Behind the motor of a robot's shoulder joint, one piece must hold encoder reader, tube bearing and drive board true to the axis, and lead the board's heat forward. Distances run rearward from the motor sleeve's rear face.

- Sleeve: ends in a Ø129.96 spigot, 6.5 mm long.
- Brake on that face: Ø122 × 16, four M3 threads in its back on Ø96.
- Encoder rings: Ø79 from 17 to 22 mm, Ø49 from 22.5 to 27.5 mm.
- Reader: ring-shaped board Ø87.96, back face at 31 mm, three M3 × 6 screws on Ø80.
- Bearing for the cable tube: 35 × 44 × 5, front at 31 mm.
- Drive board: Ø108, front at 40 mm, four holes on Ø96, with a 3.5 mm thermal pad before it.

Brake and reader leads leave on one side. Power cables pass 69.5 mm from the axis. 400 a year.

Everything here is round and must share one axis, so the piece is a stepped cup turned from 6061, which also conducts heat well.

Its skirt, Ø138 outside and Ø130 inside, laps the sleeve's spigot by 6 mm. That lap centres the cup and passes heat on. The outside stays half a millimetre inside the cables. A step rests on the brake's back at 16 mm. From there the cup narrows to Ø104 outside and Ø88 inside, which clears the larger encoder ring and locates the reader.

The floor is 6 mm thick, from 31 to 37 mm. It takes the bearing in a 5 mm deep seat with a 1 mm lip behind it, and the reader's three M3 threads. With 3 mm spacers under the board, the thermal pad is squeezed by half a millimetre.

Four holes run the length of the 8 mm wall on Ø96. One set of M3 × 30 screws therefore clamps board, spacers and carrier to the brake. A 24 mm slot on one side lets the leads out.

The model, in build123d:

```python
"""Large board carrier. z points forward along the joint's axis; the motor sleeve's rear face is at z = -43, so the carrier's back, 37 mm behind it, is at z = -80."""

from collections import namedtuple
from dataclasses import dataclass
from math import cos, radians, sin, tan
from build123d import *

PITCH = {3: 0.5, 4: 0.7, 5: 0.8, 6: 1.0, 8: 1.25, 10: 1.5, 12: 1.75, 16: 2.0, 20: 1.5}  # M20 x 1.5: IEC 60423 gland thread
TAP_DRILL = {3: 2.5, 4: 3.3, 5: 4.2, 6: 5.0, 8: 6.8, 10: 8.5, 12: 10.2, 16: 14.0, 20: 18.5}
CLEAR = {3: 3.4, 4: 4.5, 5: 5.5, 6: 6.6, 8: 9.0, 12: 13.5, 16: 17.5}
BEARING_FIT = 0.02  # half of it comes off the seat of the tube's bearing, whose outer ring is pressed in
LEAD_IN = 0.5
RUNNING_GAP = 1  # between a neck and the link that it turns


@dataclass(frozen=True)
class Socket:
    """Seats a link's spigot on its floor. Its wall is thin, so the heads of the radial screws under the rubber band bear close to the spigot."""
    d: float
    depth: float
    outside: float
    m: int
    count: int
    screw: float

    band = property(lambda k: k.depth + 0.5)
    screw_in = property(lambda k: k.depth - k.m - 1.5)  # nearly two diameters from the mouth: some 3 mm of wall stand beyond each countersink
    dowel = property(lambda k: k.d / 2 - 7.5)  # radius of the ISO 2338 pin that clocks an output flange; it has the screws' diameter


@dataclass(frozen=True)
class Shell:
    """A T casting. z is the joint's axis toward the output, x the branch; the body bulges away from the branch."""
    name: str
    body: float
    bulge: float
    wall: float
    neck: float
    step: float  # z where the body gives way to the neck
    seam: float  # z of the neck's end
    back: float  # z of the cap's seam on the side of the branch
    end: float  # z of the cap's crown
    branch: float
    face: float  # x of the branch's end
    socket: Socket
    window: float  # cable way in the socket's floor
    ring: float  # z where the solid ring behind the neck begins
    rim: float  # width of the face under the cap
    cap_m: int


@dataclass(frozen=True)
class Gear:
    """A hollow strain wave unit with its crossed roller bearing; z = 0 is its flange's seat."""
    size: int
    ratio: int
    ratings: tuple  # N m: for full life at 2000 rpm, continuous, peak, and tilting moment
    flange: float
    flange_t: float
    circle: float
    m: int
    body: float
    depth: float
    out_z: float
    length: float
    bore: float
    shaft: float
    out_d: float
    out_circle: float
    out_count: int
    out_m: int
    in_d: float
    in_circle: float
    in_m: int
    grams: tuple


Motor = namedtuple("Motor", "d stack winding gap_d bore rim slots torque rpm amps grams")  # amps: rated and peak
Board = namedtuple("Board", "name kin d hole notch circle plug plug_r rim_r lane pin pitch core phase pad")


@dataclass(frozen=True)
class Module:
    """A joint's drive, in the frame of its casting."""
    shell: Shell
    gear: Gear
    motor: Motor
    board: Board
    output: Socket  # what its output flange enters
    bearing: tuple  # bore, outside, width
    brake: tuple  # diameter, height, screw circle, screw, N m
    sleeve: tuple  # pilot diameter, rear diameter, flange thickness, seat of the board carrier
    shaft_bore: float
    web: float
    tube: tuple  # outside, wall
    tail: tuple  # the tube's rear bearing: bore, outside, width
    screws: tuple  # lengths: reducer, output, input, brake
    torque: tuple  # N m at the joint, rated and peak: the motor's through a gear of 75%, within the reducer's ratings
    speed: float

    name = property(lambda j: j.shell.name)
    seat = property(lambda j: j.shell.seam - j.gear.out_z)
    ledge = property(lambda j: j.seat - j.sleeve[2])
    input_end = property(lambda j: j.shell.seam + 1 - j.gear.length)
    stack_front = property(lambda j: j.input_end - 2)
    stack_back = property(lambda j: j.stack_front - j.motor.stack)
    bulkhead = property(lambda j: j.stack_back - j.motor.winding - 4)
    rear = property(lambda j: j.bulkhead - j.bearing[2] - SPRING_T - 3)
    brake_back = property(lambda j: j.rear - j.brake[1])
    shaft_end = property(lambda j: j.brake_back - 1 - RING_T)
    output_ring = property(lambda j: j.shaft_end - 0.5 - RING_T)
    reader_z = property(lambda j: j.output_ring - READER_H - READER_GAP)
    carrier_back = property(lambda j: j.reader_z - j.tail[2] - 1)
    board_z = property(lambda j: j.carrier_back - SPACER_H)
    room = property(lambda j: j.board.circle - 8)  # in the board carrier
    shaft_seat = property(lambda j: j.bearing[0] - 3)
    tube_seat = property(lambda j: j.tube[0] - 1)
    skirt = property(lambda j: j.gear.flange + 1)
    flange_top = property(lambda j: RUNNING_GAP + j.output.depth)


SPRING_T = 2
RING_T = 5
READER_H = 3.1
READER_GAP = 0.4
CARRIER_LAP = 6
SPACER_H = 3
CARRIER_SLOT = 24
LARGE_SOCKET = Socket(165, 18, 177, 6, 12, 16)
POWER_BOARD = Board("Power", "Power", d=108, hole=26, notch=0, circle=96, plug=(10, 20, 10), plug_r=44, rim_r=44, lane=60, pin=2.6, pitch=6.6, core=4, phase=3.2, pad=(42, 80))
LARGE = Module(
    Shell("Large", body=208, bulge=12, wall=6, neck=182, step=74, seam=91, back=-98, end=-117, branch=180, face=111, socket=LARGE_SOCKET, window=70, ring=36, rim=14, cap_m=4),
    Gear(45, 160, (523, 819, 1147, 850), 175, 14, 164, 6, 148, 40, 30, 79, 46, 55, 133, 104, 12, 8, 64, 55, 4, (5400, 1900, 700)),
    Motor(130, 28, 7, 98, 74, 3, 24, 6.1, 3400, (37, 56), (1350, 730)), POWER_BOARD, LARGE_SOCKET,
    bearing=(70, 90, 10), brake=(122, 16, 108, 4, 8), sleeve=(153, 138, 4, 130), shaft_bore=63, web=5, tube=(38, 3.5), tail=(35, 44, 5), screws=(30, 20, 10, 20), torque=(730, 1100), speed=120)
UP = (Align.CENTER, Align.CENTER, Align.MIN)


class Bore(namedtuple("Bore", "at along d depth thread sink kind fine", defaults=(0, 0, "drill", 0))):
    pitch = property(lambda h: h.fine or PITCH[h.d])
    core = property(lambda h: h.d - h.fine if h.fine else TAP_DRILL[h.d])


def tapped(at, along, m, thread, through=False):
    return Bore(at, along, m, thread if through else thread + 3 * PITCH[m], thread)


def around(diameter, count, start=0):
    return [(diameter / 2 * cos(a), diameter / 2 * sin(a)) for a in (radians(start + 360 * k / count) for k in range(count))]


def rod(d, start, end, plane=Plane.XY):
    return Solid.make_cylinder(d / 2, abs(end - start), plane.offset(min(start, end)))


def cutters(holes):
    """What drills, taps and countersinks take out; threads are plain, at the major diameter."""
    solids = []
    for h in holes:
        mouth = Plane(h.at, z_dir=h.along)
        if h.sink:
            solids.append(spun([(0, 0), (h.sink / 2, 0), (h.d / 2, (h.sink - h.d) / 2), (h.d / 2, h.depth), (0, h.depth)], mouth))
        else:
            solids.append(rod(h.d, 0, h.thread or h.depth, mouth))
        if 0 < h.thread < h.depth:
            solids.append(rod(h.core, h.thread, h.depth, mouth))
    return solids


def bends(points, closed=True):
    """Start, middle and end of the arc at each corner (point, radius); a corner without a radius gives one point."""
    out = []
    for k, (p, r) in enumerate(points):
        if not r or not closed and k in (0, len(points) - 1):
            out.append([p])
            continue
        a, b = (points[k - 1][0] - p).normalized(), (points[(k + 1) % len(points)][0] - p).normalized()
        half = radians(a.get_angle(b)) / 2
        out.append([p + a * (r / tan(half)), p + (a + b).normalized() * (r / sin(half) - r), p + b * (r / tan(half))])
    return out


def outline(points):
    """A face through corners (x, y) or (x, y, radius)."""
    if sum(p[0] * q[1] - q[0] * p[1] for p, q in zip(points, points[1:] + points[:1])) < 0:
        points = points[::-1]
    arcs, edges = bends([(Vector(p[0], p[1]), p[2] if len(p) > 2 else 0) for p in points]), []
    for arc, following in zip(arcs, arcs[1:] + arcs[:1]):
        if len(arc) == 3:
            edges.append(Edge.make_three_point_arc(*arc))
        if (following[0] - arc[-1]).length > 1e-6:
            edges.append(Edge.make_line(arc[-1], following[0]))
    return Face(Wire(edges))


def chamfered(profile):
    """A turned section from corners (diameter, z) or (diameter, z, chamfer), as (radius, z)."""
    p, out = [Vector(q[0] / 2, q[1]) for q in profile], []
    for k, q in enumerate(profile):
        cut = [p[k] + (p[n % len(p)] - p[k]).normalized() * q[2] for n in (k - 1, k + 1)] if len(q) > 2 else [p[k]]
        out += [(round(v.X, 4), round(v.Y, 4)) for v in cut]
    return out


def spun(points, plane=Plane.XY):
    """A solid of revolution about the plane's z, from corners (radius, z) or (radius, z, corner radius)."""
    return Solid.revolve(Plane.XZ * outline(points), 360, Axis.Z).moved(plane.location)


def turned(profile, holes=()):
    with BuildPart() as piece:
        with BuildSketch(Plane.XZ):
            add(outline(chamfered(profile)))
        revolve(axis=Axis.Z)
        if holes:
            add(cutters(holes), mode=Mode.SUBTRACT)
    return piece.part


def carrier_profile(j):
    """A cup over the brake and the encoders. It laps the sleeve, which centres the reader and the tube's bearing and takes the drive's heat to the casting."""
    (_, slim, _, seat), head, race, front = j.sleeve, j.board.circle + 8, j.tail[1] - BEARING_FIT / 2, j.rear + CARRIER_LAP
    return [(seat, front, LEAD_IN), (slim, front), (slim, j.brake_back - 3), (head, j.brake_back - 3), (head, j.carrier_back, LEAD_IN), (j.tail[1] - 2, j.carrier_back),
            (j.tail[1] - 2, j.carrier_back + 1), (race, j.carrier_back + 1), (race, j.reader_z, 0.3), (j.room, j.reader_z), (j.room, j.brake_back, LEAD_IN), (seat, j.brake_back)]


def reader_screws(j):
    return around(j.room - 8, 3, 30)


def carrier_holes(j):
    return ([Bore((x, y, j.carrier_back), (0, 0, 1), CLEAR[3], j.brake_back - j.carrier_back) for x, y in around(j.board.circle, 4, 45)]
            + [tapped((x, y, j.carrier_back), (0, 0, 1), 3, j.reader_z - j.carrier_back, True) for x, y in reader_screws(j)])


j = LARGE

with BuildPart() as carrier:
    add(turned(carrier_profile(j), carrier_holes(j)))
    with Locations((0, j.sleeve[1] / 2, j.reader_z)):  # the way out for the leads of brake and encoders
        Box(CARRIER_SLOT, j.sleeve[1], j.rear + CARRIER_LAP - j.reader_z, align=UP, mode=Mode.SUBTRACT)

result = carrier.part
```
